Two of these ribs in each aircraft, 300 a year, take the pod's weight into the centre wing. From the wing's leading edge and flat underside, the rib meets a 9 mm wall at 69 to 78 mm that holds the front pod screws, crosses a 6 mm spar web at 127 mm between 20 x 3 mm caps, and ends at a rear spar at 328.5 mm; the skins' inner faces are about 50 mm apart at the wall and 25 mm at the rear spar, and servo leads cross between 208 and 290 mm. At 4 g the front screw brings about 530 N, and a hard landing presses about 500 N up behind the rear spar, shared with a second rib 43 mm outboard.

The front load has to reach the spar without relying on a butt joint. So the rib has a tenon 24 mm high that passes through the wall and is glued there. Birch plywood of 6 mm, cut by laser, gives the tenon and the notches in one operation.

At the spar the rib is slotted from below to half its height and drops over the web, which is slotted from above. Notches at top and bottom clear the two caps. Both long edges are glued to the skins.

The leads pass through a rounded window 82 mm long and about 26 mm high. It leaves about 5 mm of wood above and 6 mm below. These strips are the weak spot in a hard landing and must be proved in a load test together with the skins.

The model, in build123d:

```python
"""Bolt rib. Runs from the wall that holds the front pod screws, over the spar, to the rear spar; its tenon passes through the wall.

It is drawn lying flat: x runs aft from the leading edge, y up from the flat underside, and z = 0 is the middle of its thickness.
Where the functions speak of a place y and a height z, these are x and y of the drawing."""

import functools
import math
from build123d import *

SEAM = 0.15  # bond line between two skins
GLUE = 0.1  # bond line round a rib or frame
SLOT = 0.2  # play of a tenon in its slot
LIGHT_PLY = 3
FRAME_PLY = 6
HARD_PLY = 9
CHORD = 410
SKIN = 1.2  # on the centre wing, which the booms twist, its grain runs at 45 degrees
UPPER_ARCS = ((10, 52), (750, 1), (60, 12), (140, 11), (324, 14), (656, 10))  # from the leading edge; one more arc runs to the trailing edge
LOWER_ARCS = ((600, 4), (170, 7), (40, 6), (750, 1), (7, 72))  # from the flat underside forward
EDGE_THICK = 2.5
NOTCH_Y = 69
AILERON_Y = 340
SPAR_U = 0.31  # share of the chord
CENTRE_CAP = (20, 3)
SPAR_WEB = FRAME_PLY
REAR_SPAR = 8
WALL_TENON = 24  # joins the wall that the pod hangs on to the four ribs behind it
SLEEVE_D = 32
BOX_WEB_Y = 82  # rear face of a second web that only other ribs cross; without effect on this one
HINGE_GAP = 3.5


def sin(degrees):
    return math.sin(math.radians(degrees))


def cos(degrees):
    return math.cos(math.radians(degrees))


def tangent_arcs(start, heading, turns):
    """Arcs that turn clockwise one after the other, each as (centre, radius, first heading, last heading)."""
    arcs, at = [], Vector(start)
    for radius, turn in turns:
        arcs.append((at - Vector(-sin(heading), cos(heading)) * radius, radius, heading, heading - turn))
        at, heading = on_arc(arcs[-1], 1), heading - turn
    return arcs


def on_arc(arc, share, inset=0):
    centre, radius, first, last = arc
    heading = first + (last - first) * share
    return centre + Vector(-sin(heading), cos(heading)) * (radius - inset)


NOSE = on_arc(tangent_arcs((0, 0), 180, LOWER_ARCS)[-1], 1)  # the leading edge, seen from where the underside turns flat


@functools.cache
def wing_arcs(chord, upper):
    """One side of the aerofoil; a smaller chord shrinks it towards the trailing edge."""
    if upper:
        arcs = tangent_arcs((0, NOSE.Y + SEAM), 90, UPPER_ARCS)
        rest = Vector(CHORD, EDGE_THICK) - on_arc(arcs[-1], 1)
        turn = 2 * (arcs[-1][3] - math.degrees(math.atan2(rest.Y, rest.X)))
        arcs += tangent_arcs(on_arc(arcs[-1], 1), arcs[-1][3], [(rest.length / 2 / sin(turn / 2), turn)])
    else:
        arcs = tangent_arcs((-NOSE.X, 0), 180, LOWER_ARCS)
    edge, share = Vector(CHORD, 0), chord / CHORD
    return [(edge + (centre - edge) * share, radius * share, first, last) for centre, radius, first, last in arcs]


def wing_z(chord, y, inset=SKIN + GLUE):
    """Height of the upper side at y, inset from the skin."""
    centre, radius, *_ = next(arc for arc in wing_arcs(chord, True) if on_arc(arc, 1, inset).X >= y)
    return centre.Y + math.sqrt((radius - inset) ** 2 - (y - centre.X) ** 2)


def draw_arcs(arcs, inset, side=1):
    return [Edge.make_three_point_arc(*((p.X, side * p.Y) for p in (on_arc(arc, share, inset) for share in (0, 0.5, 1)))) for arc in arcs]


def wing_outline(chord, inset=0, end=CHORD - 8, start=None):
    """The aerofoil, drawn with its chord along x, inset from the skin and cut off at "start" and "end"."""
    upper, lower = (draw_arcs(wing_arcs(chord, side), inset) for side in (True, False))
    with BuildSketch() as outline:
        with BuildLine():
            add(lower + upper)
            Line(lower[-1] @ 1, upper[0] @ 0)
            Polyline(upper[-1] @ 1, ((upper[-1] @ 1).X, -5), (end + 1, -5), (end + 1, inset), lower[0] @ 0)
        make_face()
        with Locations((end, 0)):
            Rectangle(CHORD, 200, align=(Align.MIN, Align.CENTER), mode=Mode.SUBTRACT)
        if start:
            with Locations((start, 0)):
                Rectangle(CHORD, 200, align=(Align.MAX, Align.CENTER), mode=Mode.SUBTRACT)
    return outline.sketch.face()


def spar_y(chord):
    return CHORD - chord * (1 - SPAR_U)


def spar_top(chord, cap):
    return min(wing_z(chord, spar_y(chord) + side * cap[0] / 2) for side in (-1, 1))


WING_END = AILERON_Y - HINGE_GAP
FLOOR = SKIN + GLUE / 2  # where spars and plates lie on the lower skin


def plate(sketch, thick):
    with BuildPart() as flat:
        extrude(Pos(0, 0, -thick / 2) * sketch, thick, dir=(0, 0, 1))
    return flat.part


def web_middle(chord, cap):
    return (FLOOR + spar_top(chord, cap)) / 2


def cap_notches(chord, cap, wider=0):
    y = spar_y(chord)
    with BuildSketch() as notches:
        with Locations((y, FLOOR + cap[1] + GLUE)):
            Rectangle(cap[0] + 2 * SLOT + wider, 20, align=(Align.CENTER, Align.MAX))
        with Locations((y, spar_top(chord, cap) - cap[1] - GLUE)):
            Rectangle(cap[0] + 2 * SLOT + wider, 20, align=(Align.CENTER, Align.MIN))
    return notches.sketch


def wing_rib(chord, cap, start, window, holes=(), nose_window=False):
    """A rib with notches for the spar caps, a half lap for each web, a window from y to y, and holes (y, z, d); the sleeve's hole comes with the second web's lap."""
    y, depth = spar_y(chord), wing_z(chord, window[1]) - FLOOR
    laps = [(y, SPAR_WEB)] + [(BOX_WEB_Y - LIGHT_PLY / 2, LIGHT_PLY) for hole in holes if hole[2] == SLEEVE_D]
    with BuildSketch() as rib:
        add(wing_outline(chord, SKIN + GLUE, WING_END - REAR_SPAR - GLUE, start))
        add(cap_notches(chord, cap), mode=Mode.SUBTRACT)
        for lap_y, web in laps:
            with Locations((lap_y, web_middle(chord, cap) + GLUE)):
                Rectangle(web + 2 * SLOT, 60, align=(Align.CENTER, Align.MAX), mode=Mode.SUBTRACT)
        if nose_window:
            with Locations((y - cap[0] / 2 - 0.08 * chord, 0.062 * chord)):
                SlotOverall(0.105 * chord, 0.07 * chord, mode=Mode.SUBTRACT)
        with Locations((sum(window) / 2, FLOOR + depth / 2 + 2)):
            SlotOverall(window[1] - window[0], depth - 9, mode=Mode.SUBTRACT)
        for hole_y, hole_z, d in holes:
            with Locations((hole_y, hole_z)):
                Circle(d / 2 + GLUE, mode=Mode.SUBTRACT)
    return rib.sketch


LEAD_WINDOW = (208, 290)
NOTCH_WALL_H = wing_z(CHORD, NOTCH_Y) - FLOOR - 0.2
WALL_Z = FLOOR + 0.2 + NOTCH_WALL_H / 2

with BuildSketch() as rib:
    add(wing_rib(CHORD, CENTRE_CAP, NOTCH_Y + HARD_PLY + GLUE / 2, LEAD_WINDOW))
    with Locations((NOTCH_Y + SLOT, WALL_Z)):
        Rectangle(HARD_PLY + 1, WALL_TENON, align=(Align.MIN, Align.CENTER))

result = plate(rib.sketch, FRAME_PLY)
```
